We need the visible cover for the base of a small table lamp, 50,000 a year. Heights are from the table.

A 13 mm pole stands on its top, at 22.5 mm, in the centre. An M10 threaded tube runs down from the pole through the cover. Under the top, a 16 mm spacer with a 10.5 mm bore clamps the cover against the pole. The cover hides a 97 mm steel plate that lies 2 to 5 mm up and rises to 11.7 mm within 22 mm of the axis.

The cover may be up to 110 mm across, and its edge must never touch the table. A hand leaning on the lamp puts 2.1 N m into the clamped joint. The plate supplies the ballast, so keep this part light. It is used indoors and gets wiped and handled.

The cover only has to hide the plate and survive being clamped, so thin sheet is enough. I draw it from 0.8 mm DC01 steel, which at this volume repays a press tool, and powder coat it black. It weighs about 90 g.

At 100 mm outside, the bore is 98.4 mm, which leaves 0.7 mm all round the plate. The skirt stops 1 mm above the table, so at rest the base touches the furniture only with its sole.

The top edge has a 1.7 mm bevel, restruck after drawing. Its two corners are blended at 1.3 mm outside and 0.5 mm inside, so the sheet keeps one thickness round the bend. There is no undercut, and the punch pulls straight out.

The centre hole is 10.4 mm, which passes the M10 tube freely. The 13 mm pole and the 16 mm spacer overlap it on both sides, so the sheet is squeezed between two faces. The tube keeps them tight, and the 2.1 N m crosses the sheet as uneven pressure. On a ring 13 mm outside and 10.5 mm inside, whose section modulus is 124 mm³, that adds 17 MPa at the edge, far below the 140 MPa or more at which DC01 yields.

The part in CadQuery (millimetres):

```python
"""Base shell."""

from math import radians, tan
import cadquery as cq

BASE_D, BASE_H = 100, 22.5
BASE_LIFT = 1  # the shell's rim clears the table
BASE_BEVEL = 1.7
BASE_BLEND = 1.3  # a drawn shell blends the bevel's edges
SHELL_T = 0.8
LAMP_HOLE = 10.4


def shell_form(inset=0):
    """The solid inside the base shell's outer face, or inside its inner face with inset = SHELL_T."""
    r, top = BASE_D / 2 - inset, BASE_H - inset
    bevel = BASE_BEVEL - inset * (1 - tan(radians(22.5)))
    return (
        cq.Workplane("XZ")
        .polyline([(0, BASE_LIFT), (r, BASE_LIFT), (r, top - bevel), (r - bevel, top), (0, top)])
        .close()
        .revolve(360, (0, 0, 0), (0, 1, 0))
        .edges("%CIRCLE and (not <Z)")
        .fillet(BASE_BLEND - inset)
    )


result = (
    shell_form()
    .cut(shell_form(SHELL_T))
    .faces(">Z")
    .workplane(origin=(0, 0, BASE_H))
    .hole(LAMP_HOLE)
)
```
